- Joins a drone's leg to the middle of its skid; 400 a year.
- Datum: the skid's axis. z runs up the leg, square to the skid; the leg leans 18.5° from upright, sideways.
- Leg: tube 22 x 1, its end at z 12, with a 3.2 cross hole at z 21, square to the skid.
- Skid: lies in a sleeve of 16.5 diameter and 44 long, centred on the leg.
- Ground: 13.5 below the skid's axis. The skid sags by up to 2.9 under load, and the tee should stay clear.
- Load: 147 N, at worst all at one end of the skid, 227 from the leg.
- Grit, wet grass, hard ground.
- The leg must not work loose or turn.

A landing on one end of the skid puts 147 × 227 = 33 N·m on the joint, so the leg needs a deep cup. I make it 26 deep. The tube then bears on it with about 6 × 33,400 / (26² × 22) = 13 MPa.

The body is turned from 6061-T6 to 25 mm, with a bore of 22.05. A collar left by the lathe is milled to one ear, 11 wide. A 2 mm slit runs 20 down from the top, and an M3 screw through the ear closes the cup on the tube. A cross bolt at z 21 keeps the leg in even if the clamp slackens.

The cross bore of 16.6 leaves a thin bond round the skid's sleeve. Under it the tee tapers to a blunt end with 1.2 of wall. Leaning with the leg, that end stands 3.2 off the ground: just clear of the sag, but not of a hard landing.

The part in build123d (millimetres):

```python
"""Tee."""

from build123d import *

GLUE = 0.1  # room for the bond, on the diameter
CLEAR = {2: 2.4, 2.2: 2.6, 2.5: 2.9, 3: 3.4, 4: 4.5, 5: 5.3}  # clearance holes
LEG_D = 22
TEE_D, TEE_TOP, TEE_SEAT, TEE_BOTTOM = 25, 38, 12, -9.5
TEE_EAR_W, TEE_EAR_Y, TEE_EAR_H, TEE_SCREW_Y, TEE_SLIT, TEE_SLIT_L = 11, 19, 10, 15.7, 2, 20
TEE_SLEEVE_D = 16.5
TEE_BOLT_Z = 21
LEG_PIN_D = 3.2
HIGH = (Align.CENTER, Align.CENTER, Align.MAX)


def turned(profile):
    """The half section of a turned piece, from its (radius, z) corners."""
    with BuildSketch(Plane.XZ) as section:
        Polygon(*profile, align=None)
    return section.sketch


def drill(places, diameter, depth):
    """Holes in the part that is being built, from each place down its z axis."""
    with Locations(*places):
        Cylinder(diameter / 2, depth, align=HIGH, mode=Mode.SUBTRACT)


TEE_BOLT_PLACE = Pos(0, 0, TEE_BOLT_Z) * Rot(0, 90, 0)
TEE_OUTSIDE = [(4, TEE_BOTTOM), (6.3, -8.8), (9, -6), (11.2, -1.5), (TEE_D / 2, 10), (TEE_D / 2, TEE_TOP)]
TEE_INSIDE = [(LEG_D / 2 + 0.4, TEE_TOP), (LEG_D / 2 + 0.025, TEE_TOP - 0.4), (LEG_D / 2 + 0.025, TEE_SEAT)]
TEE_SCREW_PLACE = Pos(TEE_EAR_W / 2, TEE_SCREW_Y, TEE_TOP - TEE_EAR_H / 2) * Rot(0, 90, 0)


def tee_ear():
    with BuildSketch() as ear:
        Circle(TEE_D / 2)
        Rectangle(TEE_EAR_W, TEE_EAR_Y, align=(Align.CENTER, Align.MIN))
        fillet(ear.vertices().filter_by(lambda v: abs(abs(v.X) - TEE_EAR_W / 2) < 0.01 and v.Y < TEE_EAR_Y - 1), 3.5)
        Circle(LEG_D / 2 + 0.5, mode=Mode.SUBTRACT)
    return ear.sketch


with BuildPart() as tee:
    revolve(turned(TEE_OUTSIDE + TEE_INSIDE + [(0, TEE_SEAT), (0, TEE_BOTTOM)]), Axis.Z)
    extrude(Pos(0, 0, TEE_TOP - TEE_EAR_H) * tee_ear(), TEE_EAR_H, dir=(0, 0, 1))
    Cylinder(TEE_SLEEVE_D / 2 + GLUE / 2, 2 * TEE_D, rotation=(90, 0, 0), mode=Mode.SUBTRACT)
    with BuildSketch(Plane.XZ):
        with Locations((0, TEE_TOP)):
            SlotOverall(2 * TEE_SLIT_L, TEE_SLIT, rotation=90)
    extrude(amount=-TEE_EAR_Y, mode=Mode.SUBTRACT)
    drill([TEE_SCREW_PLACE * Pos(0, 0, 2)], CLEAR[3], TEE_EAR_W / 2 + 2)
    drill([TEE_SCREW_PLACE], 3, TEE_EAR_W + 2)
    drill([TEE_BOLT_PLACE * Pos(0, 0, TEE_D)], LEG_PIN_D, 2 * TEE_D)

result = tee.part
```
